When a robotic mower parks, a spring contact of its station presses on this conductor and feeds 1.5 A at 20.5 V; the contact can land 30 mm to either side of the middle. The conductor lies on a polypropylene bevel that leans 42.5° from level, is 3 mm thick and has two upright slots of 6.3 × 0.8 mm, 60 mm apart and 9.5 mm below its upper edge, and behind the wall one end must take a standard 6.3 mm push-on receptacle. It lives in rain, fertiliser and wet grass, and 50,000 are needed a year.

The contact face must stay bare and still not rust, so I use 304 stainless, 0.8 mm thick, which is also the thickness of a 6.3 mm tab. One stamping does everything. The blade is 90 × 10 mm, so a contact 30 mm off centre still has 15 mm of strip beyond it. It runs about 3 mm past the top of the bevel.

Two legs bend down by 47.5°, which sets them upright in their slots. They are 0.06 mm wider than the slots, for a tight fit. Measured upright, the wall is 3 / cos 42.5° = 4.1 mm thick, so barbs 4.7 mm down each leg snap out beneath it and no screw is needed. Below the barbs 8 mm of plain tab remain for the receptacle. The tips are tapered to find slot and receptacle.

The part in build123d (millimetres):

```python
"""Lower charging strip. The blade lies on the bevel; its legs are bent down to stand upright.

Drawn upside down, with the blade level: its contact face is at z = 0, and the legs rise toward +Z.
"""

import math
from build123d import *

SKIRT_LEDGE = (66, 77, 12, 25)  # heights of the bevel's foot and top, its level width; the last is not used here
STRIP = (90, 0.8, 10, 30)  # length, thickness, width, half distance of the legs
STRIP_LEG = (6.3, 15)  # tabs 6.3 x 0.8 to DIN 46244: width, length
STRIP_BARB = (0.45, 2.2)  # height, length
STRIP_CATCH = (4.7, 3.3)  # where the barbs of the lower and the upper strip stand on their legs
STRIP_BEND = 90 - math.degrees(math.atan2(SKIRT_LEDGE[1] - SKIRT_LEDGE[0], SKIRT_LEDGE[2]))
STRIP_ROOT = 2.5  # of each leg, between blade and bend
STRIP_GRIP = 0.06  # the legs are so much wider than their slots


def strip_leg(catch):
    """A leg that hangs from y = 0; its barbs catch under the skirt's wall."""
    half, (barb, ramp), end = (STRIP_LEG[0] + STRIP_GRIP) / 2, STRIP_BARB, STRIP_LEG[1]
    side = [(half, 0), (half, -catch), (half + barb, -catch), (half, -catch - ramp), (half, 1.5 - end), (half - 1, -end)]
    return [*((-x, y) for x, y in side), *side[::-1]]


def strip_blank(leg, root=0.0):
    """A charging strip in the flat: the blade lies above y = 0, and the legs hang from y = -root."""
    length, t, width, leg_x = STRIP
    legs = [(x + a, b - root * bool(b)) for x in (-leg_x, leg_x) for a, b in leg]
    return [(-length / 2, 0), *legs, (length / 2, 0), (length / 2, width - 2), (length / 2 - 2, width), (2 - length / 2, width), (-length / 2, width - 2)]


length, t, width, leg_x = STRIP
leg = strip_leg(STRIP_CATCH[0])
half, hinge = leg[-1][0], Axis((0, -STRIP_ROOT, 2 * t), (-1, 0, 0))
straight = Solid.extrude(Face(Wire.make_polygon([(x, y - STRIP_ROOT, 0) for x, y in leg])), (0, 0, t))
bend = Solid.revolve(Face(Wire.make_polygon([(x, -STRIP_ROOT, z) for x, z in ((-half, 0), (half, 0), (half, t), (-half, t))])), STRIP_BEND, hinge)
with BuildPart() as strip:
    with BuildSketch():
        Polygon(*strip_blank([(-half, 0), (-half, -STRIP_ROOT), (half, -STRIP_ROOT), (half, 0)]), align=None)
    extrude(amount=t)
    with Locations((-leg_x, 0), (leg_x, 0)):
        add([bend, straight.rotate(hinge, STRIP_BEND)])

result = strip.part
```
